In a robot's mop, one strip rubs to and fro sideways while the rest of the cloth lies still. The strip carries its own pad.

Datum: robot's centre, mop raised; x right, y forward, z from the floor.

- Mop plate: z 10.3 to 12.3, with a window x ±96.7, y −110.2 to −69.8.
- Carrier above: underside at z 14.3, with a round space of 23 mm about x −26, y −120, up to z 22.
- Drive: a ball bearing, 12 mm outside, z 15.5 to 19, circling with a 1.5 mm radius about that point at 3,000 rpm.
- Motion: 3 mm along x only.
- Pad: 190 × 40 × 3 mm, stuck on flat below, level with the plate's underside. It weighs 15 g wet.
- Floor drag up to 3 N; water and cleaner.
- 200,000 a year.

At 50 Hz and ±1.5 mm the strip is thrown about with 148 m/s², so every gram counts. I make it a shallow tray in PC-ABS, with a 1.7 mm sole and thin rims. It weighs about 20 g, and with its wet pad needs 0.035 × 148 = 5 N to turn it round at each end of the stroke. Floor drag adds up to 3 N as it starts back, so the bearing pushes with up to 8 N.

The tray fills the window but for 0.2 mm at each end of its stroke. Flanges 3 mm wide along both long sides rest on the plate, so the strip can't fall through. They are 1.7 mm thick in a 2 mm gap, which leaves 0.3 mm for sliding.

A tongue runs back to the drive and carries a raised slot. The slot is 12.1 mm wide along x, so the bearing pushes the strip with little slack. Along y it is 15.9 mm long, and the bearing's circling there moves nothing. The slot's rim rises to z 19.8, the bearing's full height, and stays clear of the walls of the carrier's 23 mm space.

The model, in CadQuery:

```python
"""Mop strip."""

import cadquery as cq

DRAFT = 0.6
WALL = 2
MOP_SOLE = 10.3
CARRIER = (14.3, 16.3)
STRIP, STROKE = (-95, 95, -110, -70), 3
MOP_MOTOR = (-26, -120)
MOP_MOTOR_Z = 24


def pad(x0, x1, y0, y1, r, z0, z1):
    """A rounded plate that is true to size at z0 and narrows toward z1 by its draft."""
    outline = cq.Sketch().rect(x1 - x0, y1 - y0).vertices().fillet(r)
    return (
        cq.Workplane("XY", origin=((x0 + x1) / 2, (y0 + y1) / 2, z0))
        .placeSketch(outline)
        .extrude(z1 - z0, taper=DRAFT)
    )


ECCENTRIC_BEARING = (8, 12, 3.5)

x0, x1, y0, y1 = STRIP
low, high, (x, y) = MOP_SOLE + WALL + 0.1, CARRIER[0] - 0.2, MOP_MOTOR
slot_width = ECCENTRIC_BEARING[1] + 0.1
slot_length = slot_width + STROKE + 0.8

slot_plane = cq.Workplane("XY", origin=(x, y, high))
collar = slot_plane.slot2D(slot_length + 3.2, slot_width + 3.2, 90).extrude(MOP_MOTOR_Z - 4.2 - high, taper=DRAFT)
slot = slot_plane.slot2D(slot_length, slot_width, 90).extrude(30 - high, taper=-DRAFT)

strip = (
    pad(*STRIP, 3, low, MOP_SOLE)
    .union(pad(x0, x1, y0 - 3, y1 + 3, 3, low, high))
    .union(pad(x - 9, x + 9, y - 11, y0, 3, low, high))
    .union(collar)
    .cut(pad(x0 + 1.8, x1 - 1.8, y0 + 1.8, y1 - 1.8, 3 - 1.8, high, MOP_SOLE + 1.7))
    .cut(slot)
)

result = strip
```
